Three of these hold a resolver's stator in a motor's rear chamber. It is turned by hand to set its zero, then must not move.

- Resolver: 36.83 mm diameter up to a step that stands 2 mm above the chamber's floor; above that a neck of 32.5 mm.
- Threads in the floor: M3, 5.5 mm deep, 21.7 mm from the axis.
- Chamber wall: 26.5 mm from the axis.
- Loads: only the resolver's slight drag and machine vibration.
- The resolver must turn freely while the screws are loose.
- Sealed, dry and warm.
- 3,600 a year.

A round clamp works at any angle, so nobody has to align it while holding the resolver at its zero. It also comes complete off a bar lathe. Free-cutting steel 11SMnPb30, zinc plated, suits that.

- The head is 9 mm across and 1.5 mm thick. It reaches 1.2 mm over the resolver's step, stays 0.95 mm off the neck and clears the chamber wall by 0.3 mm.
- The foot is 6 mm across, which leaves 0.3 mm to the resolver's rim, so the resolver turns freely.
- The foot is 1.8 mm high, 0.2 mm less than the step. The head therefore meets the resolver first, and the clamp tips until the foot's far edge rests on the floor. Only then does the screw pull tight. About half its force goes into the grip, as that edge lies 3 mm from the screw's axis and the resolver's rim 3.3 mm.
- A 3.4 mm hole clears the M3 screw.

CAD program (CadQuery, mm):

```python
"""Resolver clamp."""

import cadquery as cq

CLEARANCE = {2.5: 2.7, 3: 3.4, 4: 4.5}
RESOLVER_Z = 6
CHAMBER_Z = 13
RESOLVER_STEP = 9
CLAMP_D, CLAMP_T, CLAMP_FOOT_D = 9, 1.5, 6
CLAMP_FOOT_H = RESOLVER_Z + RESOLVER_STEP - CHAMBER_Z - 0.2  # short: the head bites first, and the clamp tips onto its heel

clamp = (
    cq.Workplane("XY")
    .circle(CLAMP_FOOT_D / 2)
    .extrude(CLAMP_FOOT_H)
    .faces(">Z")
    .workplane()
    .circle(CLAMP_D / 2)
    .extrude(CLAMP_T)
    .faces(">Z")
    .workplane()
    .hole(CLEARANCE[3])
)

result = clamp
```
